- The foot of a slim mast that carries a weather station on top of a buoy's tower.
- Datum: the mast's axis.
- Mast: stainless 316 tube, 25.4 mm outside and 19.4 mm inside, 610 mm long, closed at its top by a welded plug.
- Below: a flat 12 mm plastic plate on a steel plate. The steel has two M8 threads, 28 mm either side of the axis.
- The bolts have 16 mm washers, and a spanner must reach them with the mast in place.
- Load: about 15 N m at the foot, from any side, when the buoy is snatched up by one lifting point.
- Rain and spray, constant rocking.
- 120 a year.

The tube is welded on, so the flange is stainless 316 as well, laser-cut from 8 mm plate.

Two bolts on one line resist tipping across that line only through the flange's edge. At 76 mm diameter the edge lies 38 mm out, and 15 N m then pulls each bolt with about 200 N. The round shape gives that lever in every direction and spreads the pressure on the plastic below.

The 9 mm bolt holes leave 5.5 mm to the edge. Between a washer and the tube there are 7.3 mm for the weld bead.

A 10 mm hole in the middle vents the tube. Its top is closed, so without the hole hot gas would blow out through the last of the weld.

The model, in build123d:

```python
"""Mast flange."""

from build123d import *

CLEAR = {3: 3.4, 4: 4.5, 5: 5.5, 6: 6.6, 8: 9}
TOP_BOLT_R = 140
TOP_INNER_R = 84
MAST_FLANGE_D = 76
MAST_FLANGE_T = 8


def tube(outside, inside, length):
    with BuildPart() as piece:
        with BuildSketch():
            Circle(outside / 2)
            Circle(inside / 2, mode=Mode.SUBTRACT)
        extrude(amount=length)
    return piece.part


with BuildPart() as flange:
    add(tube(MAST_FLANGE_D, 10, MAST_FLANGE_T))  # the bore vents the mast while it is welded
    with GridLocations(TOP_BOLT_R - TOP_INNER_R, 0, 2, 1):
        Hole(CLEAR[8] / 2)

result = flange.part
```
